- Lifts a drone's satellite receiver and compass away from the motor currents in the arm below.
- Datum: the arm's axis, z up.
- Foot: 8.1 mm socket in a clamp on the arm, floor at z = 19, mouth at z = 33.
- Head: antenna holder with an 8.1 mm socket, 6 mm deep.
- The mast's top must be between z = 90 and 130: lower disturbs the compass, higher spoils the folded height.
- Carries 50 g, at up to three times its weight sideways.
- Must not be magnetic. The antenna's lead runs outside.
- 300 a year, in spray drift and sun.

The compass rules out steel, and two round sockets of 8.1 mm ask for a plain tube. Stock 6061 tube of 7.94 mm fits both with a thin gap for glue, so sawing to length is the only forming step. It is then anodised.

I make it 78 mm long. From the socket's floor at z = 19 that puts its top at z = 97, which keeps the compass clear and adds little to the folded height.

The side load is 0.05 x 9.81 x 3 = 1.5 N. About 75 mm above the clamp's mouth it bends the tube by 0.11 N m. With a 1 mm wall the section modulus is 34 mm³, so the stress is only about 3 MPa. The wall is there for handling, since people will catch the mast when they handle the drone.

The model, in CadQuery:

```python
"""Mast, lying along x: its foot, at x = 0, stands on the socket's floor at z = 19, and +x points up."""

import cadquery as cq

MAST_D = 7.94
MAST_WALL = 1
MAST_L = 78

d = MAST_D
wall = MAST_WALL
length = MAST_L

result = (
    cq.Workplane("YZ")
    .circle(d / 2)
    .circle(d / 2 - wall)
    .extrude(length)
)
```
